- Holds a photo sensor so that it looks out through an upright sheet wall at a slant, past the end of a cart's housing, to spot an overhanging pallet.
- Sensor: barrel with M18 x 1 thread, 56 mm long, locked by a thin nut 4 mm thick. Its nose stands 8 mm outside the wall.
- Beam: level, 35 degrees from the wall's normal.
- Wall: 1.9 mm steel with a slot 24.5 x 18.5 mm. The housing's end plate is 23 mm from the middle of the slot.
- The aim must survive knocks and sensor changes without resetting.
- 48 a year, for left and right.

If the angle is in the metal, nobody has to set it. A piece of round bar sawn at 35 degrees and welded inside the wall aims the sensor for good, and a replacement screws into the same line. A folded bracket could be knocked out of aim.

I use 28.575 mm bar. It leaves 5.3 mm of wall round the M18 x 1 thread. Its mitred face is an ellipse of 34.9 x 28.6 mm, which covers the slot with about 5 mm to spare all round and reaches 17.4 mm toward the end plate.

Along the axis the boss measures 22 mm, from 12 mm on its short side to 32 mm on its long side. The sensor gets at least 15 mm of full thread and still has room for its nut on the square end. The thread is tapped from that end, where the tap starts true. The piece is symmetrical, so it serves left and right when turned over.

The model, in CadQuery:

```python
"""Eye boss.

z runs along the sensor's axis, into the housing, so the wall lies at a slant here.
The origin is the middle of the mitred face, on the wall's inside. It lies 0.7 mm from the middle of the slot, away from the end plate, so that the slanting barrel passes the slot centrally.
"""

import cadquery as cq

OVERHANG_ANGLE = 35
BOSS_D = 28.575
BOSS_L = 22

boss = (
    cq.Workplane("XY", origin=(0, 0, BOSS_L))
    .circle(BOSS_D / 2)
    .circle(18 / 2)
    .extrude(-(BOSS_L + BOSS_D))
)
inside = (
    cq.Workplane("XY")
    .transformed(rotate=(0, -OVERHANG_ANGLE, 0))
    .rect(4 * BOSS_D, 4 * BOSS_D)
    .extrude(2 * BOSS_D)
)

result = boss.intersect(inside)
```
